Each of six heated getter stacks, spaced 60° apart on a 31 mm radius, needs a screen on its outer side that returns radiated heat yet lets gas in to the discs. Measured from the stack's axis, with 0° pointing away from the pump's centre, the room runs from the stack's 17.1 mm radius to 19.9 mm at the port wall, and ends at the planes midway to the neighbouring stacks. The screen stands between two plates 63.8 mm apart: the lower, 2 mm thick, has 1.5 mm through holes at ±75° and is welded to it, and the upper has pockets 2.5 mm wide and 1.3 mm deep at ±60°, all on a 17.65 mm radius. It works in ultra-high vacuum and can run 280 K hotter than the rods that space the plates; 1,200 a year.

Heat should stay in and gas should get in, so the shield is a half cylinder about half open. Slots of 9.7 x 4.6 mm at 45° each take 40 mm² from a field of about 9.2 x 8.25 mm, or 53%. The narrowest webs between them are about 1.3 mm.

It is laser-cut from 0.5 mm 316L and rolled to one radius, 17.9 mm outside. That leaves 0.3 mm to the stack inside and 2 mm to the port. The arc is 177°, because at 180° neighbouring shields would touch; now they stand about 0.5 mm apart.

Two round-ended tabs at each end locate it in the plates' holes and pockets, so no screws are needed. The foot tabs are welded and the top ones slide. The sheet is 63 mm high and the top tabs stand 1.6 mm above it, so they enter their pockets by 0.8 mm and have 0.5 mm left. Growth up to their tips is 64.6 mm x 280 K x 17e-6 = 0.31 mm, which leaves 0.19 mm for tolerances. Top tabs as long as the foot tabs, 1.8 mm, would have only 0.3 mm left and would press on the pockets' floors when hot.

The thin shield is too limp to tumble, so it is electropolished after welding.

The part in CadQuery (millimetres):

```python
"""Shield. Half a slotted cylinder: lets gas in and keeps heat in."""

import cadquery as cq

SHEET_T, SHIELD_R, SHIELD_H, SHIELD_ARC = 0.5, 17.9, 63, 177
SLOT_L, SLOT_W, SLOT_SLANT = 9.7, 4.6, 45
SLOT_ROWS, SLOT_PITCH, SLOT_TOP, SLOT_COLUMNS, SLOT_STEP = 8, 8.25, 6, 7, 30
FOOT_TAB_L, TOP_TAB_L = 1.8, 1.6  # the top tabs are shorter, which leaves 0.5 in their pockets for growth
FOOT_TAB_W, FOOT_TAB_ANGLE, TOP_TAB_W, TOP_TAB_ANGLE = 1.3, 75, 2.3, 60
SLOT_HEIGHTS = [SHIELD_H - SLOT_TOP - SLOT_PITCH * row for row in range(SLOT_ROWS)]
SLOT_ANGLES = [SLOT_STEP * (column - SLOT_COLUMNS // 2) for column in range(SLOT_COLUMNS)]
TABS = [(side * angle, z, width, length) for angle, z, width, length in ((FOOT_TAB_ANGLE, 0, FOOT_TAB_W, FOOT_TAB_L), (TOP_TAB_ANGLE, SHIELD_H, TOP_TAB_W, TOP_TAB_L)) for side in (1, -1)]


def shield_edges():
    """The room between the shield's lower and upper edge, with its tabs."""
    room = cq.Workplane("XY").box(3 * SHIELD_R, 3 * SHIELD_R, SHIELD_H, centered=(True, True, False))
    for angle, z, width, length in TABS:
        tab = (
            cq.Workplane("YZ")
            .workplane(offset=SHIELD_R)
            .center(0, z)
            .slot2D(2 * length, width, 90)
            .extrude(2 * SHEET_T, both=True)
        )
        room = room.union(tab.rotate((0, 0, 0), (0, 0, 1), angle))
    return room


shield = (
    cq.Workplane("XZ")
    .moveTo(SHIELD_R - SHEET_T, -2 * FOOT_TAB_L)
    .rect(SHEET_T, SHIELD_H + 4 * FOOT_TAB_L, centered=False)
    .revolve(SHIELD_ARC, (0, 0, 0), (0, 1, 0))
    .rotate((0, 0, 0), (0, 0, 1), -SHIELD_ARC / 2)
    .intersect(shield_edges())
)

slots = (
    cq.Workplane("YZ")
    .pushPoints([(0, z) for z in SLOT_HEIGHTS])
    .slot2D(SLOT_L, SLOT_W, SLOT_SLANT)
    .extrude(SHIELD_R + 1)
)
for angle in SLOT_ANGLES:
    shield = shield.cut(slots.rotate((0, 0, 0), (0, 0, 1), angle))

result = shield
```
